- Job: the moving half of a contact pair that makes and breaks 40 A at 27 V DC.
- Sits in a 2 mm hole through a copper bridge 1.52 mm thick and 6.5 mm wide, centred in the bridge's rounded end.
- Its contact point must stand 0.6 mm from the bridge's front face; that sets a 1.5 mm open gap.
- It meets a domed silver contact of 4.5 mm diameter.
- Behind the bridge, another circuit's metal comes within 2 mm at the tightest place.
- Closed force: 2.8 N. A fault puts 400 A through it for 20 ms.
- Six per contactor: 120,000 a year.

At 120,000 a year, a rivet cold headed from silver wire wastes almost nothing and fixes itself. Fine silver keeps contact resistance low and is soft enough to head and set.

The 4.5 mm head matches its partner and leaves 1 mm of copper on each side of it. It is 0.6 mm high, with 0.12 mm of that as a dome, so contact starts near the middle even if the bridge tilts slightly.

At 2.8 N, taking silver's hardness as 500 MPa, the touching spot has a radius of √(2.8/(π x 500)) = 0.042 mm. Its resistance is about 0.2 milliohm, or 0.08 V at 400 A, well below the 0.37 V or so at which silver melts. Fault duty still needs a test.

The 2 mm shank fills the hole when set. Its 2.8 x 0.4 mm tail uses little of the space behind.

The model, in build123d:

```python
"""Bridge contact."""

from build123d import *

TIP_D, TIP_H, TIP_SHANK_D, TIP_TAIL_D, TIP_TAIL_H = 4.5, 0.6, 2, 2.8, 0.4
DOME_H = 0.12
BRIDGE_T = 1.52
MAIN_TIP = (TIP_D, TIP_H, TIP_SHANK_D, TIP_TAIL_D, TIP_TAIL_H)


def contact_rivet(head_d, head_h, shank_d, tail_d, tail_h, grip):
    """A domed silver rivet as set; its head stands on z = 0."""
    with BuildPart() as rivet:
        with BuildSketch(Plane.XZ):
            with BuildLine():
                rim = (head_d / 2, head_h - DOME_H)
                Polyline((0, head_h), (0, -grip - tail_h), (tail_d / 2, -grip - tail_h), (tail_d / 2, -grip),
                         (shank_d / 2, -grip), (shank_d / 2, 0), (head_d / 2, 0), rim)
                TangentArc((0, head_h), rim, tangent=(1, 0))
            make_face()
        revolve(axis=Axis.Z)
    return rivet.part


result = contact_rivet(*MAIN_TIP, BRIDGE_T)
```
